This is the rear half of the base on which a split-core current transformer's frame hinges and latches. It holds a floating piece of core.

- Datum: bottom centre of the base, seen from behind; x right, y up, z toward the rear face. The front half meets it at z = 0 and goes on last.
- Floating core: 15 mm square yoke, underside at y 14 when free, poles at x ±57.75. It must sink 2 mm in use and stop by 2.5 mm.
- Two springs under it at x ±38: 8 mm diameter, 14 mm free length, 60 N together at most.
- Hinge pin: 4 mm, at (70, 28.5), through a frame ear of 5 mm radius that fills z 10.5 to 16.5.
- Latch: at x -57.75, a 2 mm bridge on y 7, with a button through the face at y 21.
- Feet: slots 10.4 x 1.5 mm at x ±57.75, y 2.4 to 3.9.
- Case screws: three 2.9 x 19 mm tapping screws join the halves, one from the front at (0, 6) and two from the rear at (±70.2, 17).
- Bar clamp: a lug on the rear face at x 0 can take an M4 screw that points up at z 23.5, with a thin nut and a 6.4 mm plastic cap on its tip.
- Sealing wire: through a window 2.4 x 6 mm at x -71.4, y 27 to 33.
- Busbar at 720 V above y 34: it needs 8 mm through air and 14 mm along plastic to the core.
- Flame rating V0; any mould must do without slides; 6,000 a year.

Springs and a loose core have to stay put while the other half is fitted. So the spring cups reach 4.3 mm past the seam, and the assembler can lay everything in this shell before closing it.

The core runs in a channel with 0.3 mm of play. The cup walls stop it at y 11.5, after 2.5 mm of travel, and ribs at y 29 keep it from rising out when the frame is open.

I mould the shell in V0 polycarbonate with 2.2 mm walls. The roof toward the busbar is 2.7 mm thick, and a tongue there overlaps the front half by 10 mm to lengthen the surface path. A shield rises to y 41.5 at the hinge end, between bar and core.

The ear's recess leaves 0.2 mm behind the ear, and the pin's bore narrows from 4.4 mm at the seam to 4.2 mm at the ear, so the hinge runs freely. Ledges above the latch's bridge hold it down. All openings lie along the pull.

The part in CadQuery (millimetres):

```python
"""Base rear. Drawn with the hinge at -x; the last line mirrors it to the brief's datum, with the hinge at +x."""

from math import cos, radians, tan
import cadquery as cq

BOTH = (-1, 1)
WIDTH = 150
HALF = 16.5
BASE_H = 34
WINDOW_W = 81
EDGE_R, DRAFT, PLAY, SNUG = 0.5, 0.6, 0.3, 0.1
WALL, RIB, LIP, LIP_H = 2.2, 1.4, 1.05, 2
SKIN = 1.5  # ribs end this far under the outside
LINING, LAP, SHIELD_Y, SHIELD_Z = 2.7, 10, 41.5, 12.5
SCREW_EDGE, SINK_DEEP = 6, 6.5
CLEAR_D = 3.4
PILOT_D = 2.5
BOSS_D = 6.1
SINK_WALL = 1.2
END_SCREW_X = 70.2
END_SINK_D = 6
BASE_SCREW_Y = 17
CRUSH, CRUSH_R = 0.2, 0.5  # the clamp's nut is pressed between ribs that give by CRUSH
SEAL_X, SEAL_W, SEAL_H, SEAL_BAR = 71.4, 2.4, 6, 1  # windows for a sealing wire
FOOT_W, FOOT_Y, FOOT_SLOT, FOOT_SET = 10.4, 2.4, 1.5, 1  # seats for push-in mounting feet
FIELD, FIELD_X, FIELD_Y, FIELD_DEEP = 10.5, 33, 17.5, 0.5
ROOF_LINE_X, ROOF_LINE_W, ROOF_LINE_DEEP = 42, 0.8, 0.2
SIDE, INNER, LEG_X = WIDTH / 2, HALF - WALL, (WIDTH + WINDOW_W) / 4
PIN_X = -70
PIN_Y = 28.5
PIN_D = 4
EAR_R = 5
EAR_T = 6
END_PLAY = 0.2
EAR_Z, RECESS_X, RECESS_Y = HALF - EAR_T, PIN_X + EAR_R + PLAY, PIN_Y - EAR_R - PLAY
RECESS_Z = EAR_Z - END_PLAY
CORE = 15
PRESS, FLOAT = 2, 2.5  # the closing core sinks by PRESS as the rims meet, and can go as far as FLOAT
CORE_LOW = 12
SPRING_X = 38
SPRING_D = 8
CUP_T = 1.6
CUP_FLOOR = 1.1
CAGE, CORE_STOP = SPRING_D / 2 + PLAY, CORE_LOW + PRESS - FLOAT
TAB_W = 21
TAB_Y = 29
TONGUE_W, DOVETAIL_W, DOVETAIL_H, PAD_W, LATCH_Y, HOOK_TOP = 15.5, 20, 5, 4, 7, 34.5
BRIDGE_T = 2
LEAN = INNER * tan(radians(DRAFT))
BRIDGE_TOP = LATCH_Y + BRIDGE_T
SHIELD_X, ROOF_END = LEG_X - CORE / 2 - PLAY - LINING, LEG_X - TAB_W / 2 - PLAY
LUG_L, LUG_W, LUG_H, LUG_R, LUG_DRAFT, LUG_FOOT = 10, 11, 10.5, 1, 2, 2.5
LUG_X = 50.5
LUG_EDGE = 6
M4 = 4
CLAMP_Z = 23.5
NUT_X = 51.3
NUT_AF = 7
NUT_H = 2
CAP_D = 6.4
CAP_L = 8.5
CAP_RIB = 1.2
CAP_STOP, NUT_SLOT, NUT_SEAT = WINDOW_W / 2 + CAP_L, NUT_H + 2 * SNUG, CLAMP_Z - NUT_AF / 2 / cos(radians(30))
SEAT = 3


def facing(x, y, start, end):
    """A workplane at height start that looks toward height end."""
    return cq.Workplane(cq.Plane(origin=(x, y, start), xDir=(1, 0, 0), normal=(0, 0, end - start)))


def drafted(outline, start, end, angle=DRAFT):
    """Extrudes an outline of overlapping rectangles (x0, x1, y0, y1) from height start to end; it narrows toward end by the draft."""
    solid = None
    for x0, x1, y0, y1 in outline:
        block = (
            facing((x0 + x1) / 2, (y0 + y1) / 2, start, end)
            .rect(abs(x1 - x0), abs(y1 - y0))
            .extrude(abs(end - start), taper=angle)
        )
        solid = block if solid is None else solid.union(block)
    return solid


def strip(x, width, y0, y1):
    return (x - width / 2, x + width / 2, y0, y1)


def post(d, x, y, start, end):
    """A drafted round post, or the tool for a hole."""
    return facing(x, y, start, end).circle(d / 2).extrude(abs(end - start), taper=DRAFT)


def clamp_lug():
    """A lug: a U slot for the screw, a recess that the cap backs into, and a pocket that seats and grips the nut."""
    r, top, cap_w = (M4 + PLAY) / 2, HALF + LUG_H, CAP_D + CAP_RIB + PLAY
    nut_x = NUT_X - LUG_X
    lug = drafted([strip(0, LUG_L, -LUG_W / 2, LUG_W / 2)], HALF - 1, top, LUG_DRAFT)
    lug = lug.edges("not(<Z or >Z)").fillet(LUG_R)
    # a flared foot on the side that takes the thrust, grooved into two buttresses
    foot = (
        cq.Workplane("XZ")
        .polyline([(0, HALF), (LUG_L / 2 + LUG_FOOT, HALF), (LUG_L / 2 - PLAY, HALF + LUG_FOOT), (0, HALF + LUG_FOOT)])
        .close()
        .extrude(LUG_W / 2 - PLAY, both=True)
    )
    slot = (
        cq.Workplane("YZ")
        .moveTo(-r, CLAMP_Z)
        .lineTo(-r - SNUG, top)
        .lineTo(r + SNUG, top)
        .lineTo(r, CLAMP_Z)
        .threePointArc((0, CLAMP_Z - r), (-r, CLAMP_Z))
        .close()
        .extrude(LUG_L, both=True)
    )
    lug = (
        lug.union(foot)
        .cut(slot)
        .cut(drafted([(-LUG_L, CAP_STOP - LUG_X + SNUG, -cap_w / 2, cap_w / 2)], top, HALF))
        .cut(drafted([(nut_x + NUT_SLOT / 2 + RIB, nut_x + LUG_L, -r + SNUG, r - SNUG)], CLAMP_Z, HALF))
        .cut(drafted([strip(nut_x, NUT_SLOT, -NUT_AF / 2 - SNUG, NUT_AF / 2 + SNUG)], top, HALF))
        .union(drafted([strip(nut_x, NUT_SLOT, -RIB / 2, RIB / 2)], HALF, NUT_SEAT, 0))
    )
    # Pointed ribs in the socket, on both sides of the nut
    tip, half = NUT_AF / 2 - CRUSH, CRUSH_R * cos(radians(30))
    for s in BOTH:
        lug = lug.union(
            cq.Workplane("XY", origin=(nut_x, 0, HALF))
            .polyline([(0, s * tip), (-half, s * (tip + 1.5 * CRUSH_R)), (half, s * (tip + 1.5 * CRUSH_R))])
            .close()
            .extrude(CLAMP_Z + M4 / 2 - HALF)
        )
    return lug


def base_room():
    """The hollow of a base shell: open at the top round both ends of the core, solid round the hinge pin."""
    side, left = SIDE - WALL, -LEG_X - CORE / 2 - PLAY
    return [
        (-side, side, WALL, PIN_Y - PIN_D / 2 - WALL),
        (left, side, WALL, BASE_H - LINING),
        (ROOF_END, side, WALL, BASE_H - WALL),
        (left, -SHIELD_X - LINING, WALL, BASE_H + 1),
        (ROOF_END, LEG_X + TAB_W / 2 + PLAY, WALL, BASE_H + 1),
        (2 * SEAL_X - side, side, WALL, BASE_H + 1),
    ]


corner_r = BASE_H - PIN_Y
shell = (
    cq.Workplane("XY")
    .moveTo(-SIDE, 0)
    .lineTo(SIDE, 0)
    .lineTo(SIDE, BASE_H)
    .lineTo(-SIDE + corner_r, BASE_H)
    .tangentArcPoint((-SIDE, PIN_Y), relative=False)
    .close()
    .extrude(HALF, taper=DRAFT)
    .faces(">Z")
    .edges()
    .fillet(EDGE_R)
)
shell = shell.cut(drafted(base_room(), 0, INNER))

# Recess for the frame's ear, and the bore of the hinge pin
behind = [
    (SKIN - SIDE, RECESS_X + WALL, RECESS_Y - WALL, PIN_Y),
    (PIN_X, RECESS_X + WALL, RECESS_Y - WALL, BASE_H - PLAY),
]
shell = (
    shell.union(drafted(behind, INNER, RECESS_Z - WALL))
    .cut(drafted([(-SIDE - 1, RECESS_X, RECESS_Y, BASE_H + 1)], HALF, RECESS_Z))
    .cut(post(PIN_D + PLAY + SNUG, PIN_X, PIN_Y, 0, RECESS_Z))
    .union(drafted([(-SHIELD_X - LINING, -SHIELD_X, BASE_H - 1, SHIELD_Y)], 0, SHIELD_Z))
)

# Ribs guide the floating core. The rear's stops and spring cups reach past the seam, so it holds core and springs until the front shuts
for x in (-SPRING_X, SPRING_X):
    for k in BOTH:
        shell = shell.union(drafted([strip(x + k * (CAGE + CUP_T / 2), CUP_T, SKIN, BASE_H - SKIN)], INNER, 0))
    shell = shell.union(drafted([strip(x, RIB, SKIN, CORE_STOP)], INNER, CAGE))
core_top = CORE_LOW + PRESS + CORE
shell = shell.cut(drafted([strip(0, 2 * (SPRING_X + SPRING_D), CORE_STOP, core_top)], 0, CORE / 2 + PLAY))
cup_in, cup_out = CAGE + LEAN, CAGE + CUP_T - LEAN
for x in (-SPRING_X, SPRING_X):
    cup = [
        (x - cup_out, x + cup_out, WALL - CUP_FLOOR, WALL),
        (x - cup_out, x - cup_in, WALL - CUP_FLOOR, CORE_STOP),
        (x + cup_in, x + cup_out, WALL - CUP_FLOOR, CORE_STOP),
    ]
    shell = shell.union(drafted(cup, 0, -CAGE))
    for k in BOTH:
        shell = shell.union(drafted([(x + k * cup_in, x + k * cup_out, core_top, BASE_H - WALL)], 0, -CAGE))

for s in BOTH:  # ledges hold the latch's bridge down
    ledge = (LEG_X + s * (DOVETAIL_W / 2 + PLAY), LEG_X + s * (SIDE - LEG_X - WALL), BRIDGE_TOP, BRIDGE_TOP + RIB)
    shell = shell.union(drafted([ledge], INNER, INNER - SEAT, 0))

# Through the face: the latch's window and notch, the sealing wire's window, the slots for feet
half = [
    (DOVETAIL_W / 2 + PLAY, LATCH_Y - PLAY),
    (TONGUE_W / 2 + PLAY, LATCH_Y + DOVETAIL_H),
    (TONGUE_W / 2 + PLAY, HOOK_TOP + 1),
]
latch = (
    cq.Workplane("XY", origin=(LEG_X, 0, INNER))
    .polyline(half + [(-x, y) for x, y in reversed(half)])
    .close()
    .extrude(WALL)
    .union(drafted([strip(LEG_X, TAB_W + 2 * PLAY, TAB_Y - PLAY, BASE_H + 1)], INNER, HALF, 0))
    .cut(drafted([strip(LEG_X, PAD_W, 0, LATCH_Y)], INNER, HALF, 0))
)
shell = shell.cut(latch)
shell = shell.cut(drafted([strip(SEAL_X, SEAL_W, BASE_H - SEAL_BAR - SEAL_H, BASE_H - SEAL_BAR)], HALF, INNER, 0))
for s in BOTH:
    roof_line = strip(s * ROOF_LINE_X, ROOF_LINE_W, BASE_H - ROOF_LINE_DEEP - LEAN, BASE_H + 1)
    shell = (
        shell.cut(drafted([strip(s * LEG_X, FOOT_W, FOOT_Y, FOOT_Y + FOOT_SLOT)], HALF, INNER, 0))
        .cut(drafted([strip(s * LEG_X, FOOT_W, -1, FOOT_Y)], HALF, HALF - FOOT_SET, 0))
        .cut(drafted([roof_line], HALF, 0))
    )

# sunk fields, left blank
field_floor = cq.Workplane("XY", origin=(0, 0, HALF - FIELD_DEEP))
shell = shell.cut(
    field_floor.pushPoints([(-FIELD_X, FIELD_Y), (FIELD_X, FIELD_Y)]).rect(FIELD, FIELD).extrude(FIELD_DEEP)
).cut(field_floor.pushPoints([(-LEG_X, FIELD_Y)]).circle(FIELD / 2).extrude(FIELD_DEEP))

shell = shell.union(clamp_lug().rotate((0, 0, 0), (0, 0, 1), -90).translate((0, BASE_H - LUG_EDGE, 0)))

# Three screws hold a pair of shells together: a pilot hole in the middle, sunk heads at the ends
shell = (
    shell.union(drafted([strip(0, WALL, SKIN, SCREW_EDGE)], INNER, 0))
    .union(post(BOSS_D, 0, SCREW_EDGE, INNER, 0))
    .cut(post(PILOT_D, 0, SCREW_EDGE, 0, INNER))
)
for s in BOTH:
    x, y = s * END_SCREW_X, BASE_SCREW_Y
    shell = (
        shell.union(drafted([(x, s * (SIDE - SKIN), y - WALL, y + WALL)], INNER, 0))
        .union(post(BOSS_D, x, y, INNER, 0))
        .union(post(END_SINK_D + 2 * SINK_WALL, x, y, INNER, HALF - SINK_DEEP - WALL))
        .cut(post(END_SINK_D, x, y, HALF, HALF - SINK_DEEP))
        .cut(post(CLEAR_D, x, y, 0, HALF - SINK_DEEP))
    )

# They overlap by the rear's deep lap toward the bar, and by the front's low lip
lip_room = strip(0, 2 * (SPRING_X - SPRING_D + PLAY), LIP, WALL + SNUG)
lap = [
    (-SHIELD_X - LINING, ROOF_END, BASE_H - LINING, BASE_H - LINING / 2),
    (-SHIELD_X - LINING, -SHIELD_X - LINING / 2, BASE_H - LINING, SHIELD_Y),
]
shell = shell.cut(drafted([lip_room], 0, LIP_H + PLAY, 0)).union(drafted(lap, 0, -LAP))

result = shell.mirror("YZ")
```
